Work on a press rests on two loose blocks that bridge the gap in the table. This is the flat lower piece of one block.

Datum: the press axis, where the two blocks meet.
- It lies across two table plates, each 12 mm thick, with inner faces 67 mm to the front and rear. Two lugs welded under it, with outer faces 58 mm to the front and rear, reach between the plates and stop it after a shift of 9 mm either way. It must then still cover both.
- The ram's 50 mm end must be able to pass between the closed blocks.
- An upright plate is welded across the top: 12 mm thick, 114 mm long, 68 mm high at its middle, centred 44 mm from the axis.
- Load: 104.5 kN down at mid-span.
- Lifted and dropped by hand.
- 3,000 needed a year.

To cover both plates after a 9 mm shift, the piece must reach 79 + 9 = 88 mm each way, so it is 176 mm long. A half-round notch of 28 mm radius gives the closed pair a 56 mm opening, 3 mm clear of the ram all round.

With the V notch in the outer edge, only about 33 mm of width is left at mid-span. At 25 mm thick that strip alone would see over 1,100 MPa. The welded plate stands right over it, and together they bring the lower face to about 110 MPa. Past the plate's ends the full 85 mm width carries the load alone, at under 150 MPa even after a 9 mm shift.

S355 plate is laser-cut and then tumbled, because hands lift it. Two blind 8 mm holes are drilled in the outer edge.

The part in CadQuery (millimetres):

```python
"""Block base."""

import cadquery as cq

BASE_W, BASE_L, BASE_T, BASE_V, BASE_NOTCH_R, BASE_HOLE_SPAN, BASE_HOLE = 85, 176, 25, 26, 28, 130, (8, 12)

vee = cq.Workplane("XY").center(BASE_W, 0).polygon(4, 2 * BASE_V).extrude(BASE_T)
notch = cq.Workplane("XY").circle(BASE_NOTCH_R).extrude(BASE_T)

d, depth = BASE_HOLE
holes = (
    cq.Workplane("YZ", origin=(BASE_W, 0, BASE_T / 2))
    .pushPoints([(-BASE_HOLE_SPAN / 2, 0), (BASE_HOLE_SPAN / 2, 0)])
    .circle(d / 2)
    .extrude(-depth)
)

result = (
    cq.Workplane("XY")
    .box(BASE_W, BASE_L, BASE_T, centered=(False, True, False))
    .cut(vee)
    .edges(cq.selectors.NearestToPointSelector((BASE_W - BASE_V, 0, BASE_T / 2)))
    .fillet(4)
    .cut(notch)
    .cut(holes)
)
```
